A fuse link has to swing out of its clips with one finger and be changed without tools. This part holds it.
- Datum: middle of the rail's front face; x up, y out, z across.
- Link: 10.3 x 38 mm, x -20.1 to 17.9 at y 46.5, with 10 mm metal caps.
- Housing: walls at z ±7.15 with 3.3 mm hinge holes at (-10, 54); front at y 57, open from x -13.35 up, room behind it x ±21.4. Two skirts stand in that room on the +z wall, y 37.2 to 54.5: the lower at x -21.3 to -20.5 reaches in to z 1.35, the upper at x 20.5 to 21.3 to z 3.95. Poles every 18 mm.
- Clips at x ±16.5, jaws 9.4 mm apart. Each cap drags 9 N.
- Studs to stay shut on: 3 mm thick, at (-1.8, 31.4), reaching in to z ±3.3.
- Lugs to stop on at 90°: x 10.5 to 15, y 54.5.
- Opens with under 30 N. When open, it covers the upper clip against a 12 mm finger.
- The link must not creep out as it shuts.
- 500 V, air to 70 °C, self-extinguishing.
- 160,000 a year.

The handle's top lies 33 mm from the hinge. The caps sit 27.5 and 9.9 mm from it, so they ask for 9 x (27.5 + 9.9) / 33 = 10 N. The catch adds some 4 N by estimate, well under 30 N.

One PA6 V0 moulding can include the hinge pins, catch and pawl, as nylon flexes. A 12 mm long sleeve holds the link between its caps and leaves them bare for the clips.

The pawl's barb reaches 1.3 mm over the cap's end. Its arm is 1.6 mm thick and 13.4 mm long, so lifting it strains the nylon by 1.5 x 1.6 x 1.3 / 13.4² = 1.7%. A rib stops it after 1.5 mm.

A second spring finger clicks 0.7 mm behind the studs. The guard meets the lugs at 90 degrees and then stands in front of the upper clip; its 6 mm tongue passes between the jaws.

The mould parts down the middle. The link's bore is tilted 6 degrees, so that its slide draws out under the barb.

The part in CadQuery (millimetres):

```python
"""Fuse carrier."""

from math import cos, radians, sin, sqrt, tan
import cadquery as cq

DRAFT = 0.5
HALF = 8.95
SIDE = 1.8
NOSE = 22.5
ROOM = HALF - SIDE
HOLDER_FRONT = 57
HANDLE_FRONT = 60.2
SKIRTS = {1: 3.2, -1: 5.8}
LINK_D = 10.3
LINK_X = -20.1
LINK_Y = 46.5
SLEEVE_X, BORE, BORE_TILT = 6, (11.7, 10.55), 6  # the carrier's sleeve between the link's caps
PAWL_X, PAWL_Y, PAWL_T, PAWL_W = LINK_X + 38.5, LINK_Y + LINK_D / 2 + 0.25, 1.6, 7.4  # its sprung stop over the upper cap
PAWL_STOP = (18.5, 20.1)  # rib behind the handle that keeps the pawl from overbending
PIVOT = (-10, 54)
TRUNNION_D = 3
CATCH_R, CATCH_T, CATCH_W, CATCH_BITE, CATCH_ROOT = 22.2, 1.3, 9, 0.7, -48  # spring finger that keeps the carrier shut
STUD_R, STUD_D, STUD_ANGLE = 24.1, 3, -70  # the studs that it clicks behind
GUARD_FACE, GUARD_T, GUARD_KNEE, GUARD_WIDE, GUARD_TIP, GUARD_TIP_W = PIVOT[0] + 0.5, 2, 33.8, 31.7, 26, 6  # the carrier's finger guard


def outline(*points):
    return cq.Workplane("XY").polyline(points).close()


def rect(x0, x1, y0, y1):
    return outline((x0, y0), (x1, y0), (x1, y1), (x0, y1))


def drafted(amount, *sketches):
    """Convex, overlapping sketches extruded so that they narrow away from their plane."""
    return [sketch.extrude(amount, both=True, taper=DRAFT) for sketch in sketches]


def along(a, b, t):
    """The point at t on the line from a (0) to b (1)."""
    return a[0] + t * (b[0] - a[0]), a[1] + t * (b[1] - a[1])


def about_pivot(radius, angle):
    return PIVOT[0] + radius * cos(radians(angle)), PIVOT[1] + radius * sin(radians(angle))


def link_bore():
    """Oval, and slanted so that it runs out under the pawl's barb."""
    c, s = cos(radians(BORE_TILT)), sin(radians(BORE_TILT))
    plane = cq.Plane(origin=(-7.5 * c, LINK_Y - 0.2 + 7.5 * s, 0), xDir=(s, c, 0), normal=(c, -s, 0))
    return cq.Workplane(plane).slot2D(*BORE).extrude(60, taper=-DRAFT)


face, spine, back, cheek = HOLDER_FRONT, LINK_Y + LINK_D / 2 + 0.6, LINK_Y - 7.6, ROOM - 0.2

# spine, and the floor that the link stands on
carrier = rect(LINK_X - 1.1, PIVOT[0], spine, spine + 1.8).extrude(-3.5, taper=DRAFT)
carrier = carrier.union(rect(LINK_X - 1.1, LINK_X, LINK_Y - 3, spine + 1.8).extrude(-3.5, taper=DRAFT))
carrier = carrier.union(rect(LINK_X - 1.1, PIVOT[0], spine, spine + 1.8).extrude(cheek - SKIRTS[-1], taper=DRAFT))
carrier = carrier.union(rect(LINK_X - 1.1, LINK_X, LINK_Y - 3, spine + 1.8).extrude(cheek - SKIRTS[-1], taper=DRAFT))

# face, pawl's stop, hub and sleeve
hub_r = face - PIVOT[1]
chord = sqrt(hub_r**2 - (PIVOT[1] - spine) ** 2)
shoulder = about_pivot(hub_r, 45)
hub_left = (
    cq.Workplane("XY")
    .moveTo(PIVOT[0], face)
    .threePointArc((PIVOT[0] - hub_r, PIVOT[1]), (PIVOT[0] - chord, spine))
    .lineTo(PIVOT[0] + 1, spine)
    .lineTo(PIVOT[0] + 1, face)
    .close()
)
hub_right = (
    cq.Workplane("XY")
    .moveTo(PIVOT[0] - 1, spine)
    .lineTo(PIVOT[0] + chord, spine)
    .threePointArc((PIVOT[0] + hub_r, PIVOT[1]), shoulder)
    .lineTo(PIVOT[0] - 1, shoulder[1])
    .close()
)
parts = drafted(
    cheek,
    hub_left,
    hub_right,
    rect(PIVOT[0] + 0.5, PAWL_STOP[1], face - 2, face),
    rect(5, PAWL_STOP[1], face - 2, face + 1),
    outline((-SLEEVE_X, back), (3.5, back), (SLEEVE_X, back + 3.2), (SLEEVE_X, PAWL_Y + PAWL_T), (-SLEEVE_X, PAWL_Y + PAWL_T)),
    rect(SLEEVE_X - 1.6, SLEEVE_X, spine, face - 1),
    rect(-SLEEVE_X, 1.6 - SLEEVE_X, spine, face - 1),
)

# the guard, which covers the upper clip and meets the stop lugs when open
knee, knee_end = (GUARD_FACE, GUARD_KNEE), (-4.3, back)
elbow, elbow_end = (GUARD_FACE - GUARD_T, GUARD_KNEE + 0.7), (-SLEEVE_X, back + 1.5)
parts += drafted(
    cheek,
    outline(along(knee, knee_end, -0.25), along(knee, knee_end, 1.25), along(elbow, elbow_end, 1.2),
            elbow, (GUARD_FACE - GUARD_T, GUARD_KNEE - 0.8)),
    rect(GUARD_FACE - GUARD_T, GUARD_FACE, GUARD_WIDE, GUARD_KNEE + 0.4),
)
# its tongue passes between the jaws
parts += drafted(GUARD_TIP_W / 2, rect(GUARD_FACE - GUARD_T, GUARD_FACE, GUARD_TIP, GUARD_WIDE + 1))

# spring finger, with a steep face that holds and a shallow one that leads in
inner, crest = CATCH_R - CATCH_T, STUD_R - STUD_D / 2 + CATCH_BITE
root = [about_pivot(r, CATCH_ROOT + a) for r, a in [(inner, 0), (inner - 2, 0), (inner - 1.2, 11), (CATCH_R, 6), (CATCH_R, 0)]]
barb = [about_pivot(r, STUD_ANGLE - a) for r, a in [(CATCH_R, 1), (crest, 3.2), (CATCH_R + 0.2, 10), (inner + 0.4, 10), (inner, 1)]]
parts += drafted(
    CATCH_W / 2,
    outline(root[4], root[3], root[2], root[1]),
    outline(along(root[4], barb[0], 1.1), root[4], along(root[4], root[3], 0.5),
            along(barb[4], root[0], 1.1), along(root[0], barb[4], 1.1)),
    outline(along(barb[3], barb[4], 1.2), barb[3], barb[2], barb[1], along(barb[1], barb[0], 1.2)),
)

# pawl: the link clicks in past it, and a pull of about 17 N draws it again
parts += drafted(
    PAWL_W / 2,
    rect(SLEEVE_X - 1, PAWL_X + 2.7, PAWL_Y, PAWL_Y + PAWL_T),
    outline(*((PAWL_X + x, PAWL_Y + y) for x, y in [(-0.5, 0.8), (1, -1.6), (1.2, -1.6), (2.7, 0), (2.7, 0.8)])),
)

# handle
parts += drafted(
    HALF - 0.1,
    rect(5, 10, face + 0.05, face + 1.2),
    outline((8.5 - (HANDLE_FRONT - face - 0.05), face + 0.05), (NOSE + 0.4, face + 0.05), (NOSE + 0.4, HANDLE_FRONT), (8.5, HANDLE_FRONT)),
)
for part in parts:
    carrier = carrier.union(part)

# cored behind the handle, wider towards the sides
flare = HALF * tan(radians(DRAFT))
for side in (1, -1):
    core = (
        cq.Workplane("XY", origin=((9.5 + PAWL_STOP[0]) / 2, face - 1.2, side * HALF))
        .rect(PAWL_STOP[0] - 9.5 + 2 * flare, 3.6 + 2 * flare)
        .extrude(-side * HALF, taper=DRAFT)
    )
    carrier = carrier.cut(core)

trunnion = cq.Workplane("XY", origin=(*PIVOT, 0.3 - HALF)).circle(TRUNNION_D / 2).extrude(2 * HALF - 0.6)
carrier = carrier.union(trunnion).cut(link_bore())

result = carrier
```
